When the battery is lowered into a drone, a long rubber roller at each end of the pack guides it and stops it rattling in flight. We need the axle for that roller.

It sits between two 8 mm plates whose facing sides are 109 mm apart. An M3 × 14 screw comes through each plate on the axle's line. The roller is 108 mm long with a 6.2 mm bore and turns on the axle with silicone grease.

The pack may press sideways with 95 N, spread along the roller. Rain and spray get in. Two per drone, 200 drones a year.

The axle is a plain 6 mm rod, 109 mm long, so it also spaces the plates. The roller keeps 0.2 mm of play on the diameter and 1 mm endways, and turns freely.

Taken as simply supported, 95 N spread over 109 mm bends it with 95 × 109 / 8 = 1,300 N mm, which is 61 MPa in a 6 mm rod.

The screws reach 6 mm past the plates, so each end has an M3 thread 7 mm deep, with the core hole running a little further. The ends have 0.3 mm chamfers, which let the rubber slide on without being cut.

I use 303 stainless: it turns and taps easily, and a passivated surface stays smooth under the rubber in the wet.

CAD program (build123d, mm):

```python
"""Roller axle."""

import math
from functools import cache
from build123d import *

PITCH = {3: 0.5, 4: 0.7, 5: 0.8, 6: 1.0}
LEAD_IN = 0.5
UP = (0, 0, 1)
DOWN = (0, 0, -1)


def steps(*lands, edge=LEAD_IN, inside=False):
    """A turned outline [(along, diameter)] from lands (from, to, diameter), with its outer corners chamfered."""
    way, points = -1 if inside else 1, []
    for k, (start, end, d) in enumerate(lands):
        for at, inward, other in ((start, 1, k - 1), (end, -1, k + 1)):
            drop = way * (d - lands[other][2]) / 2 if 0 <= other < len(lands) else edge
            c = min(edge, drop)
            points += [(at, d - way * 2 * c), (at + inward * c, d)][::inward] if c > 0 else [(at, d)]
    return [p for k, p in enumerate(points) if k == 0 or math.dist(p, points[k - 1]) > 1e-6]


CROSS_X = (110, 227)  # the plates before and behind the battery
CROSS_T = 8
AXLE_D = 6
AXLE_L = CROSS_X[1] - CROSS_X[0] - CROSS_T
AXLE_OUT = steps((0, AXLE_L, AXLE_D), edge=0.3)


def rod(d, start, along, length):
    return Solid.make_cylinder(d / 2, length, Plane(origin=start, z_dir=along))


def holes(d, mouths, along, depth):
    add([rod(d, mouth, along, depth) for mouth in mouths], mode=Mode.SUBTRACT)


def tapped(d, mouths, along, depth, pitch=None):
    """Blind threads: the core hole runs two and a half pitches past the thread."""
    pitch = pitch or PITCH[d]
    holes(d, mouths, along, depth)
    holes(d - pitch, mouths, along, depth + 2.5 * pitch)


def lathe(outside, inside=None, axis=Axis.Z, grooves=()):
    """Revolves a turned outline, less its grooves (from, to, diameter)."""
    inside = inside or [(outside[0][0], 0), (outside[-1][0], 0)]
    flip = (lambda s, d: (s, d / 2)) if axis == Axis.X else (lambda s, d: (d / 2, s))
    with BuildSketch(Plane.XZ) as section:
        Polygon(*[flip(*p) for p in outside + inside[::-1]], align=None)
        for start, end, d in grooves:
            Polygon(flip(start, d), flip(end, d), flip(end, d + 20), flip(start, d + 20), align=None, mode=Mode.SUBTRACT)
    revolve(section.sketch, axis)


@cache
def make_roller_axle():
    with BuildPart() as axle:
        lathe(AXLE_OUT)
        tapped(3, [(0, 0, 0)], UP, 7)
        tapped(3, [(0, 0, AXLE_L)], DOWN, 7)
    return axle.part


result = make_roller_axle()
```
